The drop door of an underbody tool box, 12,000 a year. X is from the middle, Y back from the front face, Z up from the underside.

It closes an opening of X ±268, Z 25 to 331, flush with the front. The hinge axis is at Y -3, Z 28.1. Its leaf lies under the door at Z 31.2, back to Y 13, with holes at Y 8 and X 0, ±80, ±160 and ±240 for 3.2 mm rivets. A seal bulb, 12 wide and 19 high when free, stands forward from Y 15.2, centred on X ±240.75, Z 52.25 and 303.75. It needs 25 to 35% squeeze and pushes with 88 N.

The latch's body is 96 x 72 round Z 250, with lock parts up to 21 mm sideways and 17 mm down from X 0, Z 199.5. Its flange covers X ±61.5, Z 175 to 301.5, and has holes for 4.8 mm rivets at X ±50, Z 208 and 292.5. Stay brackets sit inside at X ±182 to ±222, Z 230 to 270, and pull 120 N.

A flat sheet would bow between latch and hinge under the seal's push, so the door is a shallow tray. It is 1.5 mm mild steel, laser cut, folded, welded at the corners and powder coated.

The face is 530 x 296.8, which leaves 3 mm at top and sides. Its inner side at Y 1.5 squeezes the bulb to 13.7 mm, or 28%.

Top and sides fold back 20 mm, the hinge edge only 13. As the door drops, that edge swings up in front of the seal. At 13 mm it stays below Z 45, clear of the free bulb at 46; at 20 mm it would reach 51.6 and tear at it.

The latch opening has five sides: a rounded 99 x 75 rectangle that narrows to a 19 mm radius round the lock. This leaves 1.5 mm beside the latch's body and keeps metal under its flange. Rivet holes are 0.2 mm larger than their rivets' usual holes, for the coat.

The part in CadQuery (millimetres):

```python
"""Door. A tray with its face at z = 0. Its corners are welded shut; the beads are left out.
The origin is the middle of the face, at the box's X 0, Y 0, Z 179.6; here y runs up and z forward."""

import math
import cadquery as cq

WIDTH = 610
HEIGHT = 356
BORDER_X, BORDER_Z, BEND_R = 37, 25, 1.5
SHEET = 1.5  # 16 gauge
COAT_ROOM = 0.2  # on holes that the powder coat narrows
OUTER_R = BEND_R + SHEET
OPEN_W = WIDTH - 2 * BORDER_X
KNUCKLE_BORE = 3.2
KNUCKLE_R = KNUCKLE_BORE / 2 + SHEET
HINGE_Z = BORDER_Z + KNUCKLE_R
HINGE_HOLE = 3.3
HINGE_HOLE_Y = 8
HINGE_RIVET_PITCH, HEEL_RIVETS = 80, 7
DOOR_GAP = 3
DOOR_D = 20
DOOR_HEEL_D = 13
CORNER_GAP = 0.2
DOOR_BOTTOM, DOOR_TOP = HINGE_Z + KNUCKLE_R, HEIGHT - BORDER_Z - DOOR_GAP
DOOR_W, DOOR_H, DOOR_Z = OPEN_W - 2 * DOOR_GAP, DOOR_TOP - DOOR_BOTTOM, (DOOR_BOTTOM + DOOR_TOP) / 2
SHAFT_Z = 261.5
RECESS_W = 92
RECESS_H = 68
RECESS_Y = -11.5
RECESS_R = 8
PAN_RIVET_HOLE = 5
PAN_RIVETS = [(x, y) for x in (-50, 50) for y in (31, -53.5)]
CUTOUT_PLAY, CUTOUT_R = 3.5, 19  # the door's cut-out round recess and lock
LOCK_Y = -62


def flange(reach, bend, root, depth):
    """Folded down at y = reach. bend and root are the lengths of its bend and its flat."""
    y, s = reach - OUTER_R, math.sqrt(0.5)
    corner = (
        cq.Workplane("YZ")
        .moveTo(y, 0)
        .threePointArc((y + OUTER_R * s, -OUTER_R + OUTER_R * s), (reach, -OUTER_R))
        .lineTo(reach - SHEET, -OUTER_R)
        .threePointArc((y + BEND_R * s, -OUTER_R + BEND_R * s), (y, -SHEET))
        .close()
        .extrude(bend / 2, both=True)
    )
    flat = cq.Workplane("XY", origin=(0, reach - SHEET, -depth)).box(
        root, SHEET, depth - OUTER_R, centered=(True, False, False)
    )
    return corner.union(flat)


def latch_cutout(hole):
    """Five-sided, with a hole at each rivet."""
    r = RECESS_R + CUTOUT_PLAY
    x, y = RECESS_W / 2 - RECESS_R, RECESS_Y - RECESS_H / 2 + RECESS_R
    side, top = x + r, RECESS_Y + RECESS_H / 2 + CUTOUT_PLAY
    out = math.atan2(y - LOCK_Y, x) - math.acos((CUTOUT_R - r) / math.hypot(x, y - LOCK_Y))
    low = (CUTOUT_R * math.cos(out), LOCK_Y + CUTOUT_R * math.sin(out))
    high = (x + r * math.cos(out), y + r * math.sin(out))
    return (
        cq.Workplane("XY")
        .moveTo(-x, top)
        .lineTo(x, top)
        .tangentArcPoint((side, top - r), relative=False)
        .lineTo(side, y)
        .tangentArcPoint(high, relative=False)
        .lineTo(*low)
        .tangentArcPoint((-low[0], low[1]), relative=False)
        .lineTo(-high[0], high[1])
        .tangentArcPoint((-side, y), relative=False)
        .lineTo(-side, top - r)
        .tangentArcPoint((-x, top), relative=False)
        .close()
        .pushPoints(PAN_RIVETS)
        .circle(hole / 2)
        .extrude(-SHEET)
    )


door = (
    cq.Workplane("XY")
    .rect(DOOR_W - 2 * OUTER_R, DOOR_H - 2 * OUTER_R)
    .extrude(-SHEET)
    .cut(latch_cutout(PAN_RIVET_HOLE + COAT_ROOM).translate((0, SHAFT_Z - DOOR_Z, 0)))
)

stile = flange(DOOR_W / 2, DOOR_H - 2 * OUTER_R, DOOR_H - 2 * (SHEET + CORNER_GAP), DOOR_D)
for turn, depth in ((0, DOOR_D), (180, DOOR_HEEL_D)):
    rail = flange(DOOR_H / 2, DOOR_W - 2 * OUTER_R, DOOR_W, depth)
    door = door.union(rail.rotate((0, 0, 0), (0, 0, 1), turn))
    door = door.union(stile.rotate((0, 0, 0), (0, 0, 1), turn + 90))

heel_holes = (
    cq.Workplane("XZ", origin=(0, -DOOR_H / 2, -HINGE_HOLE_Y))
    .rarray(HINGE_RIVET_PITCH, 1, HEEL_RIVETS, 1)
    .circle((HINGE_HOLE + COAT_ROOM) / 2)
    .extrude(-SHEET)
)

result = door.cut(heel_holes)
```
